- Keeps dust and oil mist out between a plastic connector box and the steel panel it is screwed to. Indoors, 5 to 45 °C.
- Box rim: 208 x 144 mm outside with 8 mm corner radii; its wall is 3 mm thick.
- Four M5 screws at ±92 and ±62 mm from the centre, each in a steel sleeve of 7 mm outside diameter. They pass through solid feet in the corners of the box, which reach 9 mm inward from each screw's centre and press on the foam there.
- The sleeves fix the gap between box and panel at 2 mm.
- Wires pass through the middle.
- The box is taken off for repairs and must seal again.
- 1,000 a year.

The gap is fixed, so the material has to be soft enough to fill it without lifting the box off its sleeves. I take closed-cell foam sheet 3 mm thick, of nitrile rubber and PVC, because oil swells the common EPDM foam. Squeezed to 2 mm it is a third thinner and follows the moulded rim. Foam that is held so for years stays partly flat, and the fixed gap can't be tightened to make up for it. So a new gasket goes in each time the box comes off.

A steel-rule die cuts the outline, the window and the holes in one stroke.

The rim is 8 mm wide, so it covers the 3 mm wall even if it lies a little askew. The window is 192 x 128 mm, and its corners need a large radius. With sharp corners the screws at (92, 62) would fall inside the window. A radius of 30 mm leaves 4.5 mm of foam between each hole and the window. The holes are 7.5 mm, so they slip over the sleeves.

CAD program (build123d, mm):

```python
"""Box gasket, lying flat, with its thickness along z. Its centre, which the screws are measured from, is at x = -29, y = 78."""

import math
from build123d import *

MOUTH_Z = 78
REAR_SCREW_Y = (-121, 63, 126)
REAR_SCREW_RISE = 62
FOAM_T = 3
LIMITER = (5.4, 7)
BOX_Y = -29
BOX_W = 208
BOX_H = 144
CUT = Mode.SUBTRACT


def sin(angle):
    return math.sin(math.radians(angle))


def tan(angle):
    return math.tan(math.radians(angle))


def corners_of(x, y, about=(0, 0)):
    return [(about[0] + i * x, about[1] + j * y) for i, j in ((1, 1), (-1, 1), (-1, -1), (1, -1))]


def rounded(points):
    """A closed polygon of (u, v) or (u, v, radius) as corners (start, middle of the arc or None, end)."""
    out = []
    for k, point in enumerate(points):
        here = Vector(point[:2])
        if len(point) == 2 or not point[2]:
            out.append((here, None, here))
            continue
        back, on = ((Vector(other[:2]) - here).normalized() for other in (points[k - 1], points[(k + 1) % len(points)]))
        half = back.get_angle(on) / 2
        reach = point[2] / tan(half)
        out.append((here + back * reach, here + (back + on).normalized() * (point[2] / sin(half) - point[2]), here + on * reach))
    return out


def outline(points, plane=Plane.XY):
    """The face inside a polygon with rounded corners; it looks the way its plane does."""
    turns, edges = rounded(points), []
    for (start, middle, end), (following, _, _) in zip(turns, turns[1:] + turns[:1]):
        if middle is not None:
            edges.append(Edge.make_three_point_arc(start, middle, end))
        if (following - end).length > 1e-6:
            edges.append(Edge.make_line(end, following))
    face = Face(Wire(edges))
    return plane * (face if face.normal_at().Z > 0 else -face)


def oblong(length, width, r, about=(0, 0)):
    return [(x, y, r) for x, y in corners_of(length / 2, width / 2, about)]


def spun(points, plane=Plane.XY):
    """The solid that a profile of (radius, height) sweeps about the plane's z."""
    return plane * Solid.revolve(outline(points, Plane.XZ), 360, Axis.Z)


def rod(d, low, high, plane=Plane.XY, at=(0, 0), draft=0):
    """A cylinder between two heights over a plane; with draft it narrows from low to high."""
    if draft:
        return plane * Pos(*at) * spun([(0, low), (d / 2, low), (d / 2 - abs(high - low) * tan(draft), high), (0, high)])
    return plane * Pos(*at, min(low, high)) * Solid.make_cylinder(d / 2, abs(high - low))


def prism(points, low, high, plane=Plane.XY, draft=0):
    """An outline raised from low to high over a plane; with draft it narrows on its way."""
    face = outline(points, plane.offset(low))
    if not draft:
        return Solid.extrude(face, plane.z_dir * (high - low))
    far = outline(inset(points, abs(high - low) * tan(draft)), plane.offset(high))
    return Solid.make_loft([face.outer_wire(), far.outer_wire()], ruled=True)


def sides(points):
    """Each side of a polygon as a point on it and its outward direction."""
    ends = [(Vector(a[:2]), Vector(b[:2])) for a, b in zip(points, [*points[1:], points[0]])]
    turn = math.copysign(1, sum(a.cross(b).Z for a, b in ends))
    return [(a, Vector((b - a).Y, -(b - a).X).normalized() * turn) for a, b in ends]


def inset(points, by):
    """The polygon with every side moved inward; its corner radii follow."""
    ways, out = [way for _, way in sides(points)], []
    turn = math.copysign(1, sum(ways[k - 1].cross(way).Z for k, way in enumerate(ways)))
    for k, point in enumerate(points):
        a, b = ways[k - 1], ways[k]
        moved = Vector(point[:2]) - (a + b) * (by / (1 + a.dot(b)))
        radius = max(point[2] - by * math.copysign(1, a.cross(b).Z * turn), 0.5) if len(point) > 2 and point[2] else 0
        out.append((moved.X, moved.Y, radius))
    return out


def core_hole(cut):
    """Diameter and full depth of the hole that is drilled before tapping or reaming."""
    if cut.kind == "ream":
        return round(cut.d - 0.2, 1), cut.depth + 1.5
    return round((cut.d - cut.pitch) * 20) / 20, cut.depth + 2 * cut.pitch


def lead_in(cut):
    return 0.5 if cut.d > 30 else 0.3


def cutter(cut):
    """What the feature takes away at one of its points."""
    r, top, depth = cut.d / 2 if isinstance(cut.d, (int, float)) else None, cut.over + 0.01, cut.depth
    if cut.kind in ("face", "pocket", "notch", "slot") and r is None:
        return spun([(cut.d[1] / 2, 0), (cut.d[0] / 2, 0), (cut.d[0] / 2, top), (cut.d[1] / 2, top)]) if isinstance(cut.d, tuple) else prism(cut.d, -depth, top)
    if cut.kind == "seat":
        c = lead_in(cut)
        return spun([(0, -depth), (r, -depth), (r, -c), (r + c, 0), (r + c, top), (0, top)])
    if cut.kind in ("tap", "ream"):
        core, deep = core_hole(cut)
        return spun([(0, -deep - core / 2 * tan(20)), (core / 2, -deep), (core / 2, -depth), (r, -depth), (r, top), (0, top)])
    return rod(cut.d, -depth - (0.5 if cut.kind in ("drill", "tap through") else 0), top)


def machine(cuts):
    """Takes the features out of the part that is being built."""
    add([cut.plane * Pos(*point) * tool for cut in cuts for tool in [cutter(cut)] for point in cut.points], mode=CUT)


REAR_SCREWS = [(y, MOUTH_Z + s * REAR_SCREW_RISE) for y in REAR_SCREW_Y for s in (1, -1)]


def flat(shape, t, holes=(), windows=(), cuts=()):
    """A flat piece: its outline, less round holes (diameter, points), windows and tapped holes."""
    with BuildPart() as piece:
        with BuildSketch():
            add(outline(shape))
            for d, points in holes:
                with Locations(*points):
                    Circle(d / 2, mode=CUT)
            for window in windows:
                add(outline(window), mode=CUT)
        extrude(amount=t)
        if cuts:
            machine(cuts)
    return piece.part


BOX_GASKET = dict(shape=oblong(BOX_W, BOX_H, 8, (BOX_Y, MOUTH_Z)), t=FOAM_T, holes=[(LIMITER[1] + 0.5, REAR_SCREWS[:4])], windows=[oblong(BOX_W - 16, BOX_H - 16, 30, (BOX_Y, MOUTH_Z))])

result = flat(**BOX_GASKET)
```
